We need a pivot pin for the handles of a folding pliers tool, 200,000 a year.

It passes through a stack 19.1 mm thick over its outer faces. Every turning piece in the stack has an eye of 5.00 mm. From the other end comes an M3 screw with 6 mm of thread and an 8 mm head, driven by a 2 mm hexagon key. Tightening it must take out the side play of the stack, whose thickness varies a little, and the user should be able to hold the pin with the same key.

Worst load: a tang 8 mm thick in the middle of the stack pulls sideways with 3.4 kN. Two walls, each 1 mm thick, hold the pin, with their inner faces 4.35 mm from the stack's middle. The tools swing on the pin for years, oiled, in rain and pocket grit. The head may stand 2 mm proud of the stack.

A headed pin with a female thread gives smooth bearing along the whole stack, which a long screw wouldn't. It is cold headed from 420 stainless wire with its socket, then drilled, tapped, hardened to 45 HRC and ground on the shank.

The shank is 4.96 mm, for 0.04 mm of play in the eyes. It is 18.8 mm long, 0.3 short of the stack, so the screw pulls on the stack before it can bottom on the pin.

The M3 thread is 6.5 mm deep, enough for the screw, with a small countersink to start it. It runs past one of the two shear planes, where 12.3 mm² of steel is left: 1700 / 12.3 = 140 MPa. Bending near the middle is higher, 1700 x 2.8 / 11.2 = 425 MPa, still well under this steel's yield.

The head is 8 mm across, like the screw's, and 1.6 high, with a 2 mm hexagon 1.2 deep. Its edges are rounded for the pocket.

CAD program (CadQuery, mm):

```python
"""Pivot pin."""

import math

import cadquery as cq

JAW_T = 8
WASHER_T = 0.3
LINER_T = 1
BLADE_T = 2.4
COVER_T = 1.2
CHANNEL = JAW_T / 2 + WASHER_T + 0.05  # room to slide the washers in
TROUGH = CHANNEL + LINER_T
BLADE_Z = TROUGH + WASHER_T
COVER_Z = BLADE_Z + BLADE_T + WASHER_T
FACE = COVER_Z + COVER_T
EYE_D = 5
PIN_D, PIN_L = EYE_D - 0.04, 2 * FACE - 0.3  # shorter than the stack, so that the screw takes out the side play
THREAD = 3
THREAD_DEPTH = 6.5
TAP_DRILL = 2.5
TAP_DRILL_DEPTH = 8.5
HEAD_D, HEAD_H, KEY, KEY_DEPTH = 8, 1.6, 2, 1.2

# The head's cone, and the distance from its corners to the ends of their roundings
SLOPE = math.atan2(HEAD_H - 0.5, HEAD_D / 2 - 2.5)
TOP_T = 0.5 * math.tan(SLOPE / 2)
RIM_T = 0.3 * math.tan((math.pi / 2 - SLOPE) / 2)

# A round part from its half section (radius, z)
pin = (
    cq.Workplane("XZ")
    .moveTo(0, HEAD_H)
    .lineTo(2.5 - TOP_T, HEAD_H)
    .tangentArcPoint((2.5 + TOP_T * math.cos(SLOPE), HEAD_H - TOP_T * math.sin(SLOPE)), relative=False)
    .lineTo(HEAD_D / 2 - RIM_T * math.cos(SLOPE), 0.5 + RIM_T * math.sin(SLOPE))
    .tangentArcPoint((HEAD_D / 2, 0.5 - RIM_T), relative=False)
    .lineTo(HEAD_D / 2, 0)
    .lineTo(PIN_D / 2, 0)
    .lineTo(PIN_D / 2, 0.15 - PIN_L)
    .lineTo(PIN_D / 2 - 0.15, -PIN_L)
    .lineTo(0, -PIN_L)
    .close()
    .revolve()
)

# KEY is the size across the flats
socket = (
    cq.Workplane("XY", origin=(0, 0, HEAD_H))
    .polygon(6, KEY / math.cos(math.pi / 6))
    .extrude(-KEY_DEPTH)
)
pin = pin.cut(socket)

pin = (
    pin.faces("<Z")
    .workplane()
    .cskHole(THREAD, THREAD + 0.6, 90, depth=THREAD_DEPTH)
    .faces("<Z")
    .workplane()
    .hole(TAP_DRILL, TAP_DRILL_DEPTH)
)

result = pin
```
